A curing hood with a control box, about 3 kg together, hangs beside the right post of a benchtop machine, and this part joins them. From the front edge of the post's outer face, two upright T-slots for M6 nuts lie 25 and 71 mm back; the face is 96 mm deep. The hood's flat rear wall stands 50 mm in front of that edge, with two M6 threads 24 mm outward from the face, one 20 mm above the other and 12 mm deep. The unit's weight acts 112 mm in front and about 70 mm outward. Its height must be adjustable on the post, and the user presses buttons on its outer end. Indoor use; 40 pieces a year.

The unit hangs well forward of the post, so stiffness matters more than strength. I use an L-shaped bracket, milled from 6061. Its long leg is 134 mm long, 12 mm thick and stands 38 mm high, the stiff way up for the weight.

At the front slot the moment is 4.1 N m (30 N x 137 mm). Even through the two screw holes that gives only about 2 MPa.

Four M6 screws, 46 mm apart in depth and 20 mm in height, clamp the leg to both slots. Slackened, they let the whole unit slide up or down. The short foot is 34 mm long and 10 mm thick, and takes the hood's two screws. M6 x 20 screws reach 10 mm into its threads. The inner corner has a 5.2 mm radius, which suits a 10 mm cutter and leaves room for the screw heads.

The part in CadQuery (millimetres):

```python
"""Hood stay."""

import cadquery as cq

CLEARANCE = {3: 3.4, 4: 4.5, 5: 5.5, 6: 6.6, 8: 9.0}  # ISO 273, medium

WORK_Y = -112  # the hood's middle plane; y runs back from the post's front edge
SLOT_Y = (25, 71)
BLOCK_W = 124
STAY_T = 12
STAY_H = 38
STAY_END = 84
STAY_FOOT_L = 34
STAY_FOOT_T = 10
STAY_SCREW_Z, STAY_FOOT_SCREW_X = (9, 29), 24
STAY_SCREWS = [(y, z) for z in STAY_SCREW_Z for y in SLOT_Y]

STAY_FRONT = WORK_Y + BLOCK_W / 2


def make_hood_stay():
    """Ties the hood to the right post's slots, in which its height is set."""
    foot = STAY_FRONT + STAY_FOOT_T
    stay = (
        cq.Workplane("XY")
        .polyline([(0, STAY_FRONT), (STAY_FOOT_L, STAY_FRONT), (STAY_FOOT_L, foot), (STAY_T, foot), (STAY_T, STAY_END), (0, STAY_END)])
        .close()
        .extrude(STAY_H)
        .edges(cq.selectors.NearestToPointSelector((STAY_T, foot, STAY_H / 2)))
        .fillet(5.2)
    )
    post_holes = cq.Workplane("YZ").pushPoints(STAY_SCREWS).circle(CLEARANCE[6] / 2).extrude(STAY_T)
    foot_holes = (
        cq.Workplane("XZ", origin=(0, foot, 0))
        .pushPoints([(STAY_FOOT_SCREW_X, z) for z in STAY_SCREW_Z])
        .circle(CLEARANCE[6] / 2)
        .extrude(STAY_FOOT_T)
    )
    return stay.cut(post_holes).cut(foot_holes)


result = make_hood_stay()
```
